Each wheel of a test rover has a thin aluminium drum, 295 mm across inside, made in two halves that are welded together at the wheel's middle plane. This part connects that seam to the hub. The hub has a 72 mm spigot and six M5 screws on an 88 mm circle; flanges 100 mm across grip the part from both sides. The wheel carries up to 890 N in the part's own plane, 360 N sideways at the ground, 155 mm from the axle, and 54 N m of drive. Twelve are needed yearly, for dry dusty ground, and wheels should be light.

The upright load lies in the plane of the disc and hardly troubles it. The side force does: 360 N × 155 mm = 56 N m tries to fold the disc about its hub.

I use 4 mm 5052 sheet, the drum's alloy, so the weld is straightforward. At 294.8 mm the disc slips into the drum with 0.1 mm all round, and its edge lies under the seam and backs the weld.

Six 56 mm openings on a 194 mm circle save about 160 g a wheel. They leave webs of 41 mm. If bending alone carried the moment there, the stress would be about 170 MPa, with yield near 190, so I go no larger. The openings sit midway between the hub screws, where the plate is least needed.

A 72.3 mm bore centres it on the hub. All of this is a flat outline, so the laser makes it complete.

CAD program (FreeCAD, mm):

```python
"""Wheel disc."""

import math

import FreeCAD as App
import Part
from FreeCAD import Vector

CROWN_R = 149
DRUM_T = 1.5
DISC_T = 4
HUB_PCD = 88
HUB_D = 72
CLEAR = {2: 2.4, 2.5: 2.9, 3: 3.4, 4: 4.5, 5: 5.5, 6: 6.6, 8: 9, 10: 11}


def polar(radius, count, start=0):
    """Points evenly spaced on a circle about the origin."""
    angles = [math.radians(start + i * 360 / count) for i in range(count)]
    return [Vector(radius * math.cos(a), radius * math.sin(a), 0) for a in angles]


disc = Part.makeCylinder(CROWN_R - DRUM_T - 0.1, DISC_T)
holes = [Part.makeCylinder(HUB_D / 2 + 0.15, DISC_T)]
holes += [Part.makeCylinder(CLEAR[5] / 2, DISC_T, p) for p in polar(HUB_PCD / 2, 6)]
holes += [Part.makeCylinder(28, DISC_T, p) for p in polar(97, 6, 30)]
disc = disc.cut(holes)

result = disc
Part.show(result)
```
